Two elevon servos sit in each wing of a drone and must come out from below as one unit. Datum: the hatch's centre on the wing's outer lower face; x along the hinge, y toward it.
- Opening in the skin 146.8 x 70.8, corner radius 6.4. A ledge 4 mm in leaves 124 x 62 free and has pilot holes for 2.9 tapping screws at 135 x 48. The outside must be flush.
- Servos: case 40.4 x 20, centred at y 0 and 24.4 up, their shafts facing each other along x. The ears' inner faces stand at x ±28.1, with 3.5 tapping screws at y ±24.75, 5 above and below the middle.
- The upper skin is 35 up at the end nearest the hinge.
- Each servo's pushrod pulls 123 N along y, 50 up.
- Rain gets in by the servo arms' slots in the upper skin.
- 60 a year.

The servos' forces should go straight into the part that holds them, so cover and brackets are one piece. Its upright forks and thin plate suit nylon powder printing, and 60 a year wouldn't pay for a tool.

The plate is 146 x 70 and 4 thick, which brings it flush on the ledge with 0.4 play round it. Its middle is thinned to 2.5 between two ribs, to save weight. Four counterbores, 2.4 deep, sink the screw heads.

Each servo sits in a fork 10 thick and 58 long, open at the top, with the case passing through a 41.2 wide gap. The pushrod pulls along the fork's length, its stiff direction. The forks end 33.4 up, below the upper skin.

With both servos at their peak, 2 x 123 N x 50 mm over 48 mm is 256 N, or 128 N on each of two hatch screws. A 4 mm hole in the middle drains the bay.

Without the ribs the plate is too weak for that pull. The ledge lies above it and can't hold it up, so the edge that is pulled down hangs on its two end screws, 44 mm from the forks' middles. 128 N x 44 mm is 5630 N mm, and even the whole width, 70 x 2.5² / 6 = 73 mm³, then bears 77 N/mm², against about 48 at which printed PA12 breaks. So the two ribs stand inside, 8 wide along y ±24, from x -61 to 61 and up to 13 above the outer face, which leaves 1.4 under the servos. One rib alone, 8 x 13² / 6 = 225 mm³, then bears 25 N/mm². Past the ribs' ends the plate is 4 thick, and the screws are only 6.5 mm away. Ribs and forks shut in the space under each servo, so it has a 4 mm drain hole of its own, at x ±45.

CAD program (build123d, mm):

```python
"""Servo hatch. z runs up from the wing's chord plane, 15 above the outer lower face."""

import math
from build123d import *

def sin(degrees):
    return math.sin(math.radians(degrees))


BELLY = 15
ELEVON_GAP = 1
MID_BLOCK = 24
HORN_FLANGE = 5
LINK_LENGTH = 60
LINK_SLOPE = 9
ELEVON_START = MID_BLOCK / 2 + ELEVON_GAP  # where an elevon begins, along x from the hatch's centre
HATCH_SIZE = (146, 70)
HATCH_OPENING = (124, 62)
HATCH_SCREWS = (135, 48)
HATCH_T = 4
HATCH_RIB = (8, 13)  # width, and height above the outer face
HATCH_DRAIN_X = 45  # under each servo
SERVO_CASE = (40.4, 20)
SERVO_EAR_T = 2.5
SERVO_HOLES = (49.5, 10)
SERVO_ARM_Z = 12.6
SERVO_X = ELEVON_START + HORN_FLANGE + SERVO_ARM_Z
SERVO_Z = LINK_LENGTH * sin(LINK_SLOPE)
CLEAR = {2.2: 2.4, 2.5: 2.7, 2.9: 3.2, 3: 3.4, 4: 4.5, 5: 5.5}
PILOT = {2.2: 1.75, 2.9: 2.3, 3.5: 2.8}
UP = (Align.CENTER, Align.CENTER, Align.MIN)
FLIP = Rot(180, 0, 0)


def rod(d, a, b):
    way = Vector(b) - Vector(a)
    return Solid.make_cylinder(d / 2, way.length, Plane(a, z_dir=way))


def corners(x, y):
    return [(i * x / 2, j * y / 2) for i in (-1, 1) for j in (-1, 1)]


def hatch_sketch(grow=0):
    with BuildSketch() as plan:
        RectangleRounded(HATCH_SIZE[0] + 2 * grow, HATCH_SIZE[1] + 2 * grow, 6 + grow)
    return plan.sketch


HATCH_SEAT, HATCH_SINK = HATCH_T - BELLY, 2.4

with BuildPart() as hatch:
    with BuildSketch(Plane.XY.offset(-BELLY)):
        add(hatch_sketch())
    extrude(amount=HATCH_T)
    with BuildSketch(Plane.XY.offset(HATCH_SEAT)):
        Rectangle(HATCH_OPENING[0] - 2, HATCH_SCREWS[1])  # its long sides end under the ribs
    extrude(amount=-1.5, mode=Mode.SUBTRACT)
    with Locations((0, -HATCH_SCREWS[1] / 2, -BELLY), (0, HATCH_SCREWS[1] / 2, -BELLY)):  # ribs carry the servos' pull to the end screws
        Box(HATCH_OPENING[0] - 2, *HATCH_RIB, align=UP)
    with Locations((-HATCH_DRAIN_X, 0), (0, 0), (HATCH_DRAIN_X, 0)):
        Hole(2)  # drains
    with Locations([Pos(x, y, -BELLY) * FLIP for x, y in corners(*HATCH_SCREWS)]):
        CounterBoreHole(CLEAR[2.9] / 2, 3.1, HATCH_SINK)
    for side in (-1, 1):  # a fork for each servo
        with Locations((side * (SERVO_X - SERVO_EAR_T - 5), 0, -BELLY)):
            Box(10, SERVO_HOLES[0] + 8.4, BELLY + SERVO_Z + 9, align=UP)
        with Locations((side * (SERVO_X - SERVO_EAR_T - 5), 0, SERVO_Z)):
            Box(10, SERVO_CASE[0] + 0.8, SERVO_CASE[1] + 1, mode=Mode.SUBTRACT)
        add([rod(PILOT[3.5], (side * SERVO_X, y, SERVO_Z + z), (side * (SERVO_X - 14), y, SERVO_Z + z)) for y, z in corners(*SERVO_HOLES)], mode=Mode.SUBTRACT)

result = hatch.part
```
